Design the piston of a double-acting air cylinder with a 32 mm bore, working at 6 bar and at most 8.

The end faces on which it stops are 131.6 mm apart, and the stroke must be 101.6 mm. Each end face has a central pocket 17.5 mm wide at its mouth and, 12.2 mm from the axis, 2 mm air holes that must stay open when the piston rests there.

The piston sits on a 10 mm rod neck, between a 16 mm sleeve in front and a 16 mm nut behind, clamped with about 5 kN. Bought rings to house: a 26.5 x 3 O-ring on the outside, a slit plastic guide ring 29 x 32 x 8 mm, and a 10 x 1.5 O-ring against leakage along the neck. The rod is guided at the front only. Quantity: 60 a year.

The stop faces and the stroke leave 131.6 - 101.6 = 30 mm for the length. The body is aluminium 6061, turned in one chucking so that bore and grooves run true.

The outside is 31.6 mm, so the metal stays off the tube and the plastic ring does the guiding. The O-ring's groove is 26.6 mm at its root, which squeezes the 3 mm cord to 2.7 mm, or 10%: enough to seal with little drag.

At each end only a hub 22 mm across and 1 mm high meets the stop. The air holes begin 11.2 mm from the axis and the hub ends at 11 mm, so they stay open. At 8 bar the hub carries 643 N on 140 mm² outside the pocket, about 5 MPa.

The neck's O-ring lies in a recess in the front face, closed by the sleeve. Its mouth flares at 20° over 1 mm to lead the ring in.

The model, in CadQuery:

```python
"""Slide piston."""

from math import radians, tan
import cadquery as cq


class Seal:
    """An O-ring, and the diameter and width of its groove."""

    def __init__(self, bore, cord, root, width):
        self.bore = bore
        self.cord = cord
        self.root = root
        self.width = width


LEAD_IN = 0.5
PISTON_PLAY = 0.4
RING_PLAY = 0.1
PISTON_32_RING = Seal(26.5, 3, 26.6, 4)
NECK_RING = Seal(10, 1.5, 12.4, 2.8)
RAMP_L, RAMP_SLOPE = 2, tan(radians(20))  # lead-in that an O-ring passes, ISO 3601-2
BORE = 32
PISTON_L, GUIDE_RING = 30, (29, 8)
PISTON_HUB_D, PISTON_HUB_H = 22, 1  # only the hub meets the end face, so the air holes there stay open
PISTON_SEAL_Z, GUIDE_RING_Z = 8, 20
NECK_D = 10


def turned(profile):
    """Revolves a half section of (diameter, z) about z."""
    return cq.Workplane("XZ").polyline([(d / 2, z) for d, z in profile]).close().revolve(360, (0, 0), (0, 1))


def groove(d_in, d_out, z, width):
    return turned([(d_in, z - width / 2), (d_out, z - width / 2), (d_out, z + width / 2), (d_in, z + width / 2)])


def outer_seal_groove(ring, z):
    return groove(ring.root, ring.root + 4 * ring.cord, z, ring.width)


def ring_groove_width(ring):
    return ring[1] + 2 * RING_PLAY


def chamfered(d, z0, z1, size=LEAD_IN):
    """Section of a diameter with a chamfer at each end; a negative size makes it a bore."""
    way = abs(size) if z1 > z0 else -abs(size)
    return [(d - 2 * size, z0), (d, z0 + way), (d, z1 - way), (d - 2 * size, z1)]


def ramped(d, z, way, side=1, length=RAMP_L):
    """Section of an O-ring's lead-in, from the end z along way (1 or -1) to the diameter d; side is -1 for a bore."""
    return [(d - 2 * side * length * RAMP_SLOPE, z), (d, z + way * length)]


NECK_BORE = NECK_D + 0.05
PISTON_OUTSIDE = [
    (PISTON_HUB_D, 0),
    (PISTON_HUB_D, PISTON_HUB_H),
    *chamfered(BORE - PISTON_PLAY, PISTON_HUB_H, PISTON_L - PISTON_HUB_H),
    (PISTON_HUB_D, PISTON_L - PISTON_HUB_H),
    (PISTON_HUB_D, PISTON_L),
]
NECK_SEAT_RAMP_L = 1  # its mouth is wider than the free ring
NECK_SEAL_SEAT = [*ramped(NECK_RING.root, 0, 1, -1, NECK_SEAT_RAMP_L), (NECK_RING.root, NECK_RING.width)]

result = (
    turned([(NECK_BORE, 0), *PISTON_OUTSIDE, (NECK_BORE, PISTON_L)])
    .cut(turned([(0, 0), *NECK_SEAL_SEAT, (0, NECK_RING.width)]))
    .cut(outer_seal_groove(PISTON_32_RING, PISTON_SEAL_Z))
    .cut(groove(GUIDE_RING[0], BORE, GUIDE_RING_Z, ring_groove_width(GUIDE_RING)))
)
```
